Trays 300 mm wide slide onto a carrier's two conveyor belts, sometimes 10 mm off centre. One of these rails on each side leads the tray in and keeps it on the belts.

Datum: the conveyor's centreline and the belts' top; y runs along the belts. The outer belt edge is at 142 mm and its pulleys reach 144.5. From 146 mm outward the belt's support lies 4 mm below the datum; its screw heads, up to 154.8 mm out, rise to 2 mm below. The rail mounts on the top flange of the conveyor's side sheet. This flange is 15 mm above the belts, runs from 180 to 205 mm out and is 500 long. It has M4 threads 194 mm out, at y = 0, ±112 and ±224. Below the flange the sheet's inner face is at 180 mm.

A loaded tray pushes sideways with up to 300 N. The rail may rise 25 mm above the belts. Trays enter from either end. 200 a year.

The tray's face and the flange are at different heights, so the section is an inverted L: a 5 mm cap lies on the flange, and a 22 mm deep nose hangs inside it. The nose reaches 2 mm below the belts' top, so a tray can't slip under it.

The nose's face is 155 mm from the centreline, which gives the tray 5 mm a side. Over the last 38 mm at each end it falls back to 166. A tray may thus arrive 16 mm off centre, against the 10 required.

I mill it from 6061-T6 flat bar in two set-ups. Anodising gives the rubbing face a hard skin.

At 17.5 mm below the cap's middle, 300 N gives 5.3 N m. If only 100 mm of cap takes it, that is 13 MPa. Five countersunk M4 screws leave the top smooth.

The part in CadQuery (millimetres):

```python
"""Guide.

x = 0 is the conveyor's centreline and y runs along the belts, but z = 0 is the rail's top, 20 mm above the belts' top.
HEIGHT (the rail's top) and CABINET_TOP (the foot of the side sheet) are measured from the floor.
"""

import cadquery as cq

WIDTH = 500
HEIGHT = 950
CLEAR = {3: 3.4, 4: 4.5, 5: 5.5, 6: 6.6, 8: 9}  # ISO 273 medium
SINK = 2.24  # ISO 10642 head over thread diameter
CABINET_TOP = 845
SIDE_H = 100
FLANGE_SCREW_X = 194
GUIDE_X, GUIDE_END_X, GUIDE_BACK_X, GUIDE_LIP_X, GUIDE_H, GUIDE_TAPER = 155, 166, 202, 178, 22, 38
GUIDE_SCREW_YS = (-224, -112, 0, 112, 224)

a, cap = WIDTH / 2, HEIGHT - CABINET_TOP - SIDE_H
below_lip = cq.Workplane("XY", origin=(GUIDE_LIP_X, 0, -cap - GUIDE_H)).box(
    GUIDE_BACK_X - GUIDE_LIP_X, WIDTH, GUIDE_H, centered=(False, True, False)
)

result = (
    cq.Workplane("XY")
    .polyline([
        (GUIDE_END_X, -a),
        (GUIDE_BACK_X, -a),
        (GUIDE_BACK_X, a),
        (GUIDE_END_X, a),
        (GUIDE_X, a - GUIDE_TAPER),
        (GUIDE_X, GUIDE_TAPER - a),
    ])
    .close()
    .extrude(-GUIDE_H)
    .cut(below_lip)
    .pushPoints([(FLANGE_SCREW_X, y) for y in GUIDE_SCREW_YS])
    .cskHole(CLEAR[4], SINK * 4, 90)
)
```
